A hard-cased battery is strapped under the tail deck of a small aircraft. Two screw heads stick out of the deck just where it sits, so it needs a bed.

- Battery top: 71 x 58 mm, 335 g, the long side across the aircraft.
- Deck: flat laminate, 60 mm wide here.
- Screw heads: 5.7 mm across and 1.65 mm high, 15 mm to each side of the battery's centre and 10 mm behind it. They must never touch the case.
- Key holes: two of 3.2 mm through the deck, 15.25 mm to each side of the battery's centre and 0.75 mm ahead of it. With the battery off, a hex key goes up through them to hold the screws of the circuit boards above.
- A strap pulls the battery upward against the deck. It must not slip in flight or in a 3 g landing.
- The bed stays on the aircraft when the battery is changed.
- Outdoor temperatures; 200 a year.

Rubber grips both laminate and case and still gives a little, so the bed is a flat pad cut from 4 mm self-adhesive EPDM sheet. The adhesive side stays on the deck.

The thickness leaves 2.35 mm between screw heads and battery before the strap squeezes the rubber. Two 6.5 mm holes clear the 5.7 mm heads by 0.4 mm all round, so the pad lies flat instead of riding on them.

With only those two holes the pad would cover both key holes, and the board screws above couldn't be held without peeling it off. So it has two more, 4 mm across, 15.25 mm to each side of its centre and 0.75 mm ahead of it. They clear the 3.2 mm key holes by 0.4 mm all round and leave 5.5 mm of rubber between them and the holes for the screw heads.

It measures 56 x 44 mm. That keeps it 2 mm inside the deck's left and right edges and within the outline of the battery, while supporting most of the case. Corners of 5 mm radius are less likely to peel when the battery is pulled away. At 200 a year a laser cuts the outline without a die.

The part in build123d (millimetres):

```python
"""Rear pad."""

from functools import cache
from build123d import *

SIDES = (1, -1)
TAIL_POST = (15, 91)
STACK_Y, STACK_PITCH = 65, 30.5
REAR_PACK_Y = 81
REAR_PAD = (56, 44, 4)


def both(*points):
    """The points and their images across the centre line."""
    return [(side * x, y) for x, y in points for side in SIDES]


@cache
def make_rear_pad():
    """Keeps the rear pack off the heads of the two tail bolts."""
    with BuildPart() as pad:
        with BuildSketch():
            RectangleRounded(*REAR_PAD[:2], 5)
            with Locations(both((TAIL_POST[0], TAIL_POST[1] - REAR_PACK_Y))):
                Circle(3.25, mode=Mode.SUBTRACT)
            with Locations(both((STACK_PITCH / 2, STACK_Y + STACK_PITCH / 2 - REAR_PACK_Y))):  # for the key that holds the stack screws
                Circle(2, mode=Mode.SUBTRACT)
        extrude(amount=REAR_PAD[2])
    return pad.part


result = make_rear_pad()
```
